In a lifting head, two cross tubes, each 80 mm wide, lie 780 mm apart, and this member ties them together on each side from below. Take the front cross tube's middle and underside as datum. A sheet hood hangs out in front; its side cheeks are 1,220 mm apart over their outer faces and are held by M6 screws at 175 and 220 mm ahead of the datum, 40 mm below it. Hanger plates stand 85 mm outside each cheek. A tray below rises to 83 mm under the datum. Hood and fittings weigh about 13 kg. Sixty a year, for a dry hall.

S235 hollow section, 50 x 80 x 4, sawn to 1,060 mm, does this with two drilled holes. It is welded under the cross tubes and painted with the head frame.

The 80 mm height uses the space above the tray and leaves 3 mm clear. The 50 mm width leaves 35 mm to the hanger plates. At the rear the tube ends flush with the cross tube. At the front it runs 240 mm past the datum to reach the hood's screws.

Only the inner wall is drilled, 6.6 mm for M6. The nuts go inside the tube. The holes are 20 and 65 mm from the open front end, so a fitter can reach them with a spanner. The hood's weight hardly loads the section.

The model, in build123d:

```python
"""Head side. Its origin is in the middle of the section, 80 behind the datum and 40 below it; the front is toward -Y and the hood toward -X."""

from build123d import *

X = Vector(1, 0, 0)
Y = Vector(0, 1, 0)
CLEAR = {4: 4.5, 5: 5.5, 6: 6.6, 8: 9, 10: 11, 12: 13.5, 16: 17.5}  # ISO 273 clearance holes
HEAD_TUBE = (50, 80, 4)
HEAD_TUBE_YS = (-320, 740)
HOOD_SCREW_YS = (-300, -255)
CUT, STANDING = Mode.SUBTRACT, (Align.CENTER, Align.CENTER, Align.MIN)


def facing(spot, way):
    return Plane(spot, z_dir=way).location


def bosses(d, length, way, spots, mode=Mode.ADD):
    with Locations(*[facing(spot, way) for spot in spots]):
        Cylinder(d / 2, length, align=STANDING, mode=mode)


def holes(d, depth, way, spots):
    bosses(d, depth, way, spots, CUT)


def hollow(size):
    """EN 10219 hollow section."""
    across, high, wall = size
    with BuildSketch() as sketch:
        RectangleRounded(across, high, 2 * wall)
        RectangleRounded(across - 2 * wall, high - 2 * wall, wall, mode=CUT)
    return sketch.sketch


with BuildPart() as part:
    extrude(Plane.XZ.offset(-HEAD_TUBE_YS[0]) * hollow(HEAD_TUBE), HEAD_TUBE_YS[1] - HEAD_TUBE_YS[0], dir=Y)
    holes(CLEAR[6], HEAD_TUBE[2], X, [(-HEAD_TUBE[0] / 2, y, 0) for y in HOOD_SCREW_YS])

result = part.part
```
